- Keeps cables off a fast hollow shaft in a robot's elbow. The sleeve stands still and the shaft turns round it at up to 2,550 rpm.
- Datum: the outer face of a 6 mm cover plate with a 56.1 bore and three M4 threads on a 67 mm circle.
- The shaft's bore is 59, from 16 to 130 mm inside the datum. The reducer's output face lies at 135.
- A rubber V-ring for a 56 mm shaft, 7 wide, sits on the sleeve against that face.
- Inside run a 35 mm guide tube and four leads of up to 7 mm beside it.
- A 3 mm flange that holds the guide tube lies on the outside and shares the three screws.
- Grease may be present. 600 a year.

The space is a ring between the leads and the shaft. An outside of 56 leaves 1.5 mm to the turning bore and suits the V-ring. A bore of 52 leaves 8.5 mm beside the guide tube, enough for a 7 mm lead. That makes the wall 2 mm.

Acetal is right for so thin a wall in this place. It turns cleanly, grease doesn't harm it, and if it ever touches the shaft it slides instead of scoring. It is also kind to the leads.

The tube reaches 146 mm in from the plate. The V-ring ends at 142, so 4 mm are left beyond it. Outside the plate a collar, 78 across and 5 thick, takes the three M4 screws and gives the guide tube's flange a flat seat. The mouths of the bore are chamfered by 1.5 and 1, so that no lead bends over a sharp edge.

The model, in build123d:

```python
"""Sleeve."""

import math
from typing import NamedTuple
from build123d import *

J4_Z = 210
PITCH = {3: 0.5, 4: 0.7, 5: 0.8, 6: 1, 8: 1.25, 10: 1.5, 12: 1.75, 16: 2}  # ISO metric coarse
CLEARANCE = {3: 3.4, 4: 4.5, 5: 5.5, 6: 6.6, 8: 9, 10: 11, 12: 13.5, 16: 18}
SINK = {3: 6, 4: 8, 5: 10, 6: 11, 8: 15, 10: 18}
DRILL_POINT = 140
GASKET_GAP = 0.8


def on_x(x, y=0, z=0, way=1):
    return Plane((x, y, z), x_dir=(0, 1, 0), z_dir=(way, 0, 0))


def polar(r, angle):
    return r * math.cos(math.radians(angle)), r * math.sin(math.radians(angle))


def ring(pcd, count, start=0):
    return tuple(polar(pcd / 2, start + 360 * k / count) for k in range(count))


def broken(profile):
    """A half section of (diameter, z) corners; a third number chamfers that corner."""
    out = []
    for before, here, after in zip([profile[-1], *profile], profile, [*profile[1:], profile[0]]):
        for other in (before, after) if len(here) > 2 else ():
            step = here[2] / math.hypot((other[0] - here[0]) / 2, other[1] - here[1])
            out.append((here[0] + (other[0] - here[0]) * step, here[1] + (other[1] - here[1]) * step))
        out += [here] * (len(here) == 2)
    return out


def half_section(*profile):
    """The sketch that a round piece is revolved from, about Z."""
    points = [(d / 2, 0, z) for d, z in broken(profile)]
    return Face(Wire.make_polygon([p for p, q in zip(points, [*points[1:], points[0]]) if p != q]))


def round_body(on, *profile):
    return Solid.revolve(half_section(*profile), 360, Axis.Z).moved(on.location)


class Holes(NamedTuple):
    """Drilled holes that start on a plane. thread: its depth; sink: (diameter, height) of a counterbore above the plane."""
    name: str
    on: Plane
    at: tuple
    d: float
    depth: float
    thread: float = 0
    through: bool = True
    sink: tuple = ()
    ream: bool = False
    fine: float = 0  # the pitch, if not coarse

    @property
    def pitch(self):
        return self.fine or PITCH[self.d]

    @property
    def drill(self):
        return round(self.d - self.pitch + 0.01, 1) if self.thread else self.d

    def points(self):
        return [self.on.from_local_coords(Vector(p)) for p in self.at]

    def within(self, frame):
        """The same holes, for a piece that is drawn about its own origin on plane frame."""
        return self._replace(on=Plane(frame.location.inverse() * self.on.location))

    def solids(self):
        top = [(0, self.sink[1]), (self.sink[0], self.sink[1]), (self.sink[0], 0), (self.d, 0)] if self.sink else [(0, 1), (self.d, 1)]
        point = self.drill / 2 / math.tan(math.radians(DRILL_POINT / 2))
        core = [(self.d, -self.thread), (self.drill, -self.thread)] if self.thread else []
        end = [(self.d, -self.depth - 0.5), (0, -self.depth - 0.5)] if self.through else [*core, (self.drill, -self.depth), (0, -self.depth - point)]
        one = round_body(Plane.XY, *top, *end)
        return [one.moved(self.on.location * Pos(*p)) for p in self.at]

    def threads(self):
        return [{"male": False, "d": self.d, "pitch": self.pitch, "from": p, "to": p - self.on.z_dir * self.thread} for p in self.points()]


class Bolts(NamedTuple):
    """Screws whose heads bear on plane seat; grip is what they clamp."""
    name: str
    seat: Plane
    at: tuple
    d: int
    length: int
    grip: float
    kind: str = "ISO4762"

    def clear(self, sink=0, start=0, depth=0):
        return Holes(self.name, self.seat.offset(-start), self.at, CLEARANCE[self.d], depth or self.grip - start, sink=(SINK[self.d], sink) if sink else ())

    def tapped(self, through=0):
        thread = math.ceil(self.length - self.grip + 1.5 * PITCH[self.d] + 0.2)
        return Holes(self.name, self.seat.offset(-self.grip), self.at, self.d, through or thread + math.ceil(2 * PITCH[self.d]), through or thread, bool(through))

    def places(self):
        return [self.seat.location * Pos(*p) for p in self.at]


def cuts(*features):
    return [solid for feature in features for solid in feature.solids()]


DRUM_BACK = 140
J4_PLATE_T = 6
J4_PLATE_X = DRUM_BACK - GASKET_GAP - J4_PLATE_T
J4_PLATE = on_x(J4_PLATE_X, 0, J4_Z)
SLEEVE_D, SLEEVE_BORE, SLEEVE_L, COLLAR_D, COLLAR_T = 56, 52, 146, 78, 5
GUIDE_FLANGE_T = 3
SLEEVE_BOLTS = Bolts("Sleeve screw", on_x(J4_PLATE_X - COLLAR_T - GUIDE_FLANGE_T, 0, J4_Z, -1), ring(67, 3), 4, 14, COLLAR_T + GUIDE_FLANGE_T)
SLEEVE = [(SLEEVE_BORE, -COLLAR_T, 1.5), (COLLAR_D, -COLLAR_T, 0.5), (COLLAR_D, 0), (SLEEVE_D, 0), (SLEEVE_D, SLEEVE_L, 0.5), (SLEEVE_BORE, SLEEVE_L, 1)]


def turned(profile, *features):
    with BuildPart() as part:
        revolve(half_section(*profile), Axis.Z)
        if features:
            add(cuts(*features), mode=Mode.SUBTRACT)
    return part.part


SLEEVE_HOLES = SLEEVE_BOLTS.clear(start=GUIDE_FLANGE_T).within(J4_PLATE)

result = turned(SLEEVE, SLEEVE_HOLES)
```
